The measuring head of an osmometer rides on two vertical columns. This fixed part guides them and carries the lift motor. 800 a year. Datum: midway between the columns, at motor-shaft height.

- Columns: 12.6 mm, 30 mm apart, in four bronze bushes 14.35 mm outside and 12.7 mm long.
- Motor: face 12 mm behind, shaft 28.8 mm left, 17.97 mm pilot. M3 threads 4.8 and 37.8 mm left, 9 mm up and down. Its 17 mm pinion drives a rack in the left column.
- Side walls 101 mm apart: M4 screws 14 mm up and down; 3 mm dowels 7.5 mm behind, 15 mm up, and 7.5 mm ahead, 15.5 mm down. They set the head over the sample.
- A stop strikes the underside, 20 mm down.
- Heat sink fins 14 mm ahead; deck 25 mm up.
- Loads: 37.5 N at the rack; 20 N by hand on the head, 85 mm ahead.

Columns, motor and side walls all have to agree in position, so one block of 6061 aluminium holds them, milled to 101 x 24 x 40 mm. Both 14.3 mm bush bores are reamed through in one set-up, which keeps the columns parallel.

One 18 mm cross bore centres the motor's pilot and also houses the pinion. It breaks into the left column's bore, and there the teeth meet the rack. That opening is about 12 mm high and lies between the upper and lower bush. Two bushes and the opening account for the 40 mm height.

The bushes' centres are then about 27 mm apart. A 20 N hand load gives 20 x 85 / 27 = 63 N, or 32 N on each bush, which is only 0.2 MPa.

The front face is 2 mm from the fins. A screw head 2.4 mm high would touch them, so the motor screws are sunk 5 mm. Each end has two M4 threads for clamping and two reamed dowel holes for position.

CAD program (OpenSCAD, mm):

```openscad
// Lift frame. The origin is midway between the columns on the underside,
// 20 mm below the motor shaft; x points to the rear, y to the left, z up.

$fn = 96;
eps = 0.01;

SIDES = [-1, 1];
PITCH = 0.7;  // M4
CLEAR = 3.4;  // M3
MODULE = 0.5;

FINS = 26;
FIN_T = 1;
FIN_PITCH = 4;
STAGE_HALF = ((FINS - 1) * FIN_PITCH + FIN_T) / 2;
DOWEL_D = 3;
DOWEL_L = 8;
DOWEL_FIT = 0.02;
COLUMN_YS = [-15, 15];
FRAME_H = 40;
FRAME_T = 24;
BUSH_D = 14.3;
TEETH = 32;
PILOT_D = 18;
PINION_R = MODULE * TEETH / 2;
RACK_LINE = 5.8;
PINION_Y = COLUMN_YS[1] + RACK_LINE + PINION_R;
MOTOR_HOLES = [for (a = [-9, 24], b = [-9, 9]) [a, b]];
MOTOR_SUNK = 5;
FRAME_SCREWS = [6, 34];
FRAME_SCREW_D = 4;
FRAME_SCREW_L = 8;
FRAME_PINS = [[-7.5, 4.5], [7.5, 35]];

// The bores start at z = 0 and go up.
module through(d, depth) {
    translate([0, 0, -eps]) cylinder(d = d, h = depth + 2 * eps);
}

module flat(d, depth) {
    translate([0, 0, -eps]) cylinder(d = d, h = depth + eps);
}

module ream(d, depth) {
    r = d / 2;
    rotate_extrude()
        polygon([[0, -eps], [r, -eps], [r, depth], [0, depth + r * tan(31)]]);
}

module tap(d, depth, pitch) {
    r = d / 2;
    core = (d - pitch) / 2;
    end = depth + 3 * pitch;
    rotate_extrude()
        polygon([[0, -eps], [r, -eps], [r, depth], [core, depth],
                 [core, end], [0, end + core * tan(31)]]);
}

module column_bores() {
    for (y = COLUMN_YS)
        translate([0, y, 0]) through(BUSH_D, FRAME_H);
}

module motor_bores() {
    translate([-FRAME_T / 2, PINION_Y, FRAME_H / 2]) rotate([0, 90, 0])
        through(PILOT_D, FRAME_T);
    for (p = MOTOR_HOLES)
        translate([-FRAME_T / 2, PINION_Y - p[0], FRAME_H / 2 + p[1]])
            rotate([0, 90, 0]) {
                through(CLEAR, FRAME_T);
                flat(6, MOTOR_SUNK);
            }
}

module end_bores() {
    for (s = SIDES) {
        for (z = FRAME_SCREWS)
            translate([0, s * STAGE_HALF, z]) rotate([s * 90, 0, 0])
                tap(FRAME_SCREW_D, FRAME_SCREW_L, PITCH);
        for (p = FRAME_PINS)
            translate([p[0], s * STAGE_HALF, p[1]]) rotate([s * 90, 0, 0])
                ream(DOWEL_D - DOWEL_FIT, DOWEL_L);
    }
}

difference() {
    translate([-FRAME_T / 2, -STAGE_HALF, 0])
        cube([FRAME_T, 2 * STAGE_HALF, FRAME_H]);
    column_bores();
    motor_bores();
    end_bores();
}
```
